A spring presses each side of the rover's digging ladder down, but it stands well outside the ladder. This part carries the spring's lower seat out there.

Measured outward from the ladder's side plate: the spring's centreline is at 112 mm, and its seat has an eye 16 mm wide with an 8.5 mm hole. Behind the plate, on the same axis, is an M8 tapped hole. Between 83 and 89 mm the part passes through a slot 23 mm wide in a fixed bracket, and moves along it as the ladder swings, without touching.

The spring pushes square to the axis with 250 N, and 360 N at full swing. Dust gets everywhere. Two a year.

The seat's eye begins 104 mm from the ladder's plate, so this is a 104 mm spacer tube with one long M8 screw through seat, tube and plate. It is cut from 6061-T6 tube, faced square to length on a lathe and chamfered.

The slot limits the diameter. At 20 mm there is 1.5 mm free on each side. The 10 mm bore passes the screw easily and leaves a 5 mm wall.

At the plate, 360 N on a 112 mm lever bends the tube with 40 N m. Its modulus is 736 mm³, so the stress is 55 MPa, which the alloy bears easily.

The screw is the weaker point. To keep the inner end from gaping at full swing it must clamp with about 55 MPa × 236 mm² = 13 kN. That is close to what a stainless M8 screw can give, so the joint is to be tested.

CAD program (build123d, mm):

```python
"""Outrigger."""

from build123d import *

SPRING_Y = 207
SEAT_W = 16
OUTRIGGER_D = 20
OUTRIGGER_BORE = 10
LADDER_Y = 90
LADDER_T = 5
LADDER_OUT = LADDER_Y + LADDER_T
OUTRIGGER_L = SPRING_Y - SEAT_W / 2 - LADDER_OUT
OUTRIGGER = dict(outside=[(OUTRIGGER_D, OUTRIGGER_L)], inside=[(OUTRIGGER_BORE, OUTRIGGER_L)])


def contour(steps, start=0, edge=0.5, way=1):
    """Points (r, z) along steps of (diameter, length), each free corner chamfered; way is -1 in a bore."""
    points, z = [], start
    for k, (d, length) in enumerate(steps):
        low, high = (d > 0 and (not 0 <= j < len(steps) or way * (d - steps[j][0]) > 0) for j in (k - 1, k + 1))
        points += [(d / 2 - way * edge, z), (d / 2, z + edge)] if low else [(d / 2, z)]
        z += length
        points += [(d / 2, z - edge), (d / 2 - way * edge, z)] if high else [(d / 2, z)]
    return points


def turned_section(outside, inside=None, start=0, edge=0.5):
    inside = inside or [(0, sum(length for _, length in outside))]
    with BuildSketch(Plane.XZ) as section:
        Polygon(*contour(outside, start, edge), *reversed(contour(inside, start, edge, -1)), align=None)
    return section.sketch


shape = OUTRIGGER

with BuildPart() as piece:
    revolve(turned_section(**shape), Axis.Z)

result = piece.part
```
